The user reads the delivered volume on this tube. Heights are from its lower seam; the front is at 270°. 2,000 a year.

- Scale: 100 mL in 0.2 mL divisions, within 0.2 mL; lines at most 0.3 mm wide and 1 mm or more apart.
- Below: fused to a tube 20 mm outside, 16 mm bore, whose liquid must stay separate.
- Zero nozzle: on the axis, mouth at 601 mm, 10 mm bead on the crown at 679 mm.
- Outlet arm, draining the tube: 11 mm outside, 5 mm bore, at 180°; axis from 15 mm, falling 32° for 18 mm.
- Vent: 7 mm outside, 4.5 mm bore, at 180°; axis from 653 mm, rising 40° for 21 mm.
- Riser: 7 mm outside, at 50°; 13.5 mm off the axis from 36 mm to 625 mm, 24 mm from 662 mm; below 36 mm it swings out round the foot.
- Hand filling may overshoot by several millilitres.
- Silver nitrate and iodine, kept from light.

Zero at 601 mm and the 1 mm line spacing settle the bore. At 14 mm the scale would be 650 mm long and run out below the seam; at 16 mm the divisions shrink to 0.995 mm. A 15 mm bore gives 566 mm and 1.13 mm.

Precision amber glass tube, 18 mm outside, is worked on the glass lathe. The foot swells to 23 mm to carry the arm. Its closed floor, at 8.5 mm, lies about 2 mm above the lower lip of the arm's bore, so the tube drains.

The head widens to about 29 mm and takes over 10 mL above zero before liquid reaches the vent.

A bore error of 0.02 mm alone would cost 0.27 mL, so each scale is divided from weighed water after the last fusing. The enamel lies in beds 0.05 mm deep and 0.26 mm wide. The longest lines span the front half and stay clear of the riser.

The model, in CadQuery:

```python
"""Measuring tube."""

from math import pi
import cadquery as cq


def toward(start, angle):
    """A place at (x, z) whose z axis points at an angle above +x."""
    return cq.Location((start[0], 0, start[1]), (0, 1, 0), 90 - angle)


def plain(d, end, start=0):
    """The outline of a cylinder. Outlines are rows of (r, z), or (r, z, corner radius)."""
    return [(d / 2, start), (d / 2, end)]


def inside(outer, wall):
    """The room within an outline; it runs on past an open end."""
    points = [cq.Vector(*row[:2]) for row in outer]
    ways = [(b - a).normalized() for a, b in zip(points, points[1:])]
    rows = []
    for row, point, a, b in zip(outer, points, ways[:1] + ways, ways + ways[-1:]):
        moved = point + cq.Vector(-a.y - b.y, a.x + b.x) * (wall / (1 + a.dot(b)))
        rows.append((moved.x, moved.y, *(r - wall if a.cross(b).z > 0 else r + wall for r in row[2:])))
    return [(rows[0][0], outer[0][1] - 1), *rows, (rows[-1][0], outer[-1][1] + 1)]


def stub(place, d, wall, start, end):
    """A short side tube, to which another piece is fused: its place, outline and room."""
    return place, plain(d, end, start), plain(d - 2 * wall, end + 1, start - 1)


FRONT = -90  # the side that carries the scales
THIN_D = 7
THIN_WALL = 1.25
THIN_R = THIN_D / 2
TRANSFER_R = 10
ADAPTER_WALL = 2
ARM_D = 11
ARM_WALL, FOOT_WALL = 3, 2.5  # heavy glass carries the stopcock
ARM_ROOT = (0, 15)
ARM_RISE = 212
ARM_STUB = 18
ARM_PLACE = toward(ARM_ROOT, ARM_RISE)
VENT_ROOT = (0, 653)
VENT_RISE = 140
VENT_STUB = 21
VENT_PLACE = toward(VENT_ROOT, VENT_RISE)
TUBE_R, TUBE_WALL, FOOT_R, ZERO_Z, CROWN_Z = 9, 1.5, 11.5, 601, 679  # precision-bore tubing
FLOOR_Z, FLOOR_T = 8.5, 3  # the floor lies above the lip of the arm's bore, so that the foot drains
UNDERSIDE = [(0, FLOOR_Z - FLOOR_T), (TRANSFER_R - ADAPTER_WALL, FLOOR_Z - FLOOR_T, 5), (TRANSFER_R - ADAPTER_WALL, 0)]
TUBE_SIDE = [(TRANSFER_R, 0), (FOOT_R, 4, 8), (FOOT_R, 18, 20), (TUBE_R, 28, 20), (TUBE_R, 629, 80), (15, 664, 12),
             (THIN_R + TUBE_WALL, CROWN_Z - 2, 3), (THIN_R + TUBE_WALL, CROWN_Z)]
TUBE = UNDERSIDE + TUBE_SIDE
TUBE_ROOM = [(0, FLOOR_Z), (FOOT_R - FOOT_WALL, FLOOR_Z, 2.5), (FOOT_R - FOOT_WALL, 18, 20), *inside(TUBE_SIDE, TUBE_WALL)[4:]]
TUBE_ARMS = [stub(ARM_PLACE, ARM_D, ARM_WALL, 6, ARM_STUB), stub(VENT_PLACE, THIN_D, THIN_WALL, 8, VENT_STUB)]
VOLUME_ML, DIVISIONS = 100, 500
SCALE_L = VOLUME_ML * 1000 / (pi * (TUBE_R - TUBE_WALL) ** 2)  # nominal, as is ZERO_Z: each burette's own are found with water once it is fused
MARK_DEPTH, MARK_ROOT = 0.05, 0.2  # enamel lines under 0.3 wide (ISO 385), in a shallow round bed that leaves the wall its strength
MAIN_ARC, LONG_ARC, SHORT_ARC = 180, 50, 28  # lines at every 2, 1 and 0.2 mL, all clear of the riser
MARK_ARCS = [SHORT_ARC if n % 5 else LONG_ARC if n % 10 else MAIN_ARC for n in range(DIVISIONS + 1)]


def turned(rows):
    """An outline, closed to the axis and revolved about z."""
    rows = [(0, rows[0][1])] * (rows[0][0] > 0) + rows + [(0, rows[-1][1])] * (rows[-1][0] > 0)
    half = cq.Sketch().polygon([row[:2] for row in rows + rows[:1]])
    for r, z, radius in (row for row in rows if len(row) == 3):
        half = half.vertices(cq.selectors.NearestToPointSelector((r, z, 0))).fillet(radius).reset()
    return cq.Workplane("XZ").placeSketch(half).revolve(360, (0, 0, 0), (0, 1, 0))


def hollow(outer, room, arms=()):
    """A hollow round body with its side tubes."""
    body = turned(outer)
    for place, outline, _ in arms:
        body = body.union(turned(outline).val().moved(place))
    body = body.cut(turned(room))
    for place, _, bore in arms:
        body = body.cut(turned(bore).val().moved(place))
    return body


def mark(r, z, depth, root, arc):
    """The shallow, round bed of a graduation line, over an arc of a round wall's front."""
    return (
        cq.Workplane("XZ")
        .moveTo(r - depth + root, z)
        .circle(root)
        .revolve(arc, (0, 0, 0), (0, 1, 0))
        .rotate((0, 0, 0), (0, 0, 1), FRONT - arc / 2)
    )


def graduation(zero=ZERO_Z, length=SCALE_L):
    """Height and arc of each line of the measuring tube."""
    return [(zero - n * length / DIVISIONS, arc) for n, arc in enumerate(MARK_ARCS)]


pitch = SCALE_L / DIVISIONS

# the graduated wall, in short lengths that keep its faces simple
lengths = cq.Workplane("XY").newObject([
    cq.Workplane("XY", origin=(0, 0, z - pitch / 2))
    .circle(TUBE_R)
    .circle(TUBE_R - TUBE_WALL / 2)
    .extrude(10 * pitch)
    .val()
    for z, _ in graduation()[::20]
])
marks = cq.Workplane("XY").newObject([
    mark(TUBE_R, z, MARK_DEPTH, MARK_ROOT, arc).val() for z, arc in graduation()
])

result = (
    hollow(TUBE, TUBE_ROOM, TUBE_ARMS)
    .union(lengths, clean=False)
    .cut(marks, clean=False)
)
```
